Motor and lead screw lie side by side in each finger drive of a prosthetic hand, and a pair of gears joins them at equal speed. One design should serve both shafts. We need 1,200 a year.

- Shafts: 3 mm, parallel, 13 mm apart. Each has a flat 1 mm from its centre.
- Datum: the face of the plate that the shafts come through. The screw's shaft ends 5.6 mm from it, with its flat on the last 3.2 mm; the motor's ends at 6 mm, with a longer flat.
- Nothing may touch the plate.
- Torque: 0.062 N m at the peak, in both directions; 2,400 rpm.
- The next finger's drive leaves a circle of 16 mm round each shaft. The chassis's deck passes 7.5 mm from the centre of the motor's shaft. At the ring finger the shafts' ends stand in a pocket of the heel block, whose wall is 3.8 mm from their centres.
- The gears must come off for service.

Equal speed at 13 mm between centres means a pitch diameter of 13 mm for both: 26 teeth of module 0.5. The tip diameter is 14 mm, inside the 16 mm circle and 0.5 mm clear of the deck.

The peak torque puts 9.5 N on a tooth (0.062 N m / 6.5 mm). On a 2 mm face that is about 27 MPa at the root, so brass C360 is strong enough. It also turns and hobs cleanly.

Beside the teeth is a hub, 7 mm across and 3.2 mm long, as long as the screw's flat. An M2 set screw through it bears on the flat, so the gear drives both ways and slides off when the screw is loosened. A 2.5 mm set screw ends flush with the hub, which clears the heel block's pocket by 0.3 mm. The teeth, 7 mm from the centre, don't pass into that pocket, and at the middle finger the block stands about 1 mm behind the hubs. For service of these two fingers' gears, the heel block must first be unscrewed from the chassis.

Total length is 5.2 mm, which leaves 0.4 mm to the plate. The bore is 3.02 mm, a sliding fit. The blank is turned from bar, then hobbed, and the set screw's hole is drilled and tapped last.

CAD program (CadQuery, mm):

```python
"""Spur gear. The same on the motor and on the screw: it slides on, and a set screw in its hub bears on the shaft's flat.

z = 0 is its toothed end, 0.4 mm from the plate's face; the hub points away from the plate.
"""

import math
import cadquery as cq

SLIP = 0.02
MOTOR_SHAFT_D = 3
GEAR_MODULE = 0.5
GEAR_TEETH = 26
GEAR_FACE = 2
GEAR_BACKLASH = 0.06
GEAR_HUB_D = 7
GEAR_HUB = 3.2


def turned(point, angle):
    c, s = math.cos(math.radians(angle)), math.sin(math.radians(angle))
    return (point[0] * c - point[1] * s, point[0] * s + point[1] * c)


def gear_outline():
    """Involute teeth at 20 degrees, with a tooth on +x."""
    pitch = GEAR_MODULE * GEAR_TEETH / 2
    base, tip, root = pitch * math.cos(math.radians(20)), pitch + GEAR_MODULE, pitch - 1.25 * GEAR_MODULE
    involute = lambda r: math.degrees(math.sqrt(max(r * r - base * base, 0)) / base - math.acos(min(base / r, 1)))
    half = lambda r: 90 / GEAR_TEETH - math.degrees(GEAR_BACKLASH / 2 / pitch) + involute(pitch) - involute(r)
    at = lambda r, side, k: turned((r, 0), k * 360 / GEAR_TEETH + side * half(r))
    outline = cq.Workplane("XY").moveTo(*at(root, -1, 0))
    for tooth in range(GEAR_TEETH):
        if tooth > 0:
            outline = outline.lineTo(*at(root, -1, tooth))
        outline = (
            outline.threePointArc(at(pitch, -1, tooth), at(tip, -1, tooth))
            .lineTo(*at(tip, 1, tooth))
            .threePointArc(at(pitch, 1, tooth), at(root, 1, tooth))
        )
    return outline.close()


# M2 set screw, through the hub's wall into the bore
set_screw_hole = (
    cq.Workplane("XZ", origin=(0, GEAR_HUB_D / 2, GEAR_FACE + GEAR_HUB / 2))
    .circle(2 / 2)
    .extrude(3.3)
)

gear = (
    gear_outline()
    .extrude(GEAR_FACE)
    .faces(">Z")
    .workplane(origin=(0, 0, 0))
    .circle(GEAR_HUB_D / 2)
    .extrude(GEAR_HUB)
    .faces(">Z")
    .workplane(origin=(0, 0, 0))
    .hole(MOTOR_SHAFT_D + SLIP)
    .cut(set_screw_hole)
)

result = gear
```
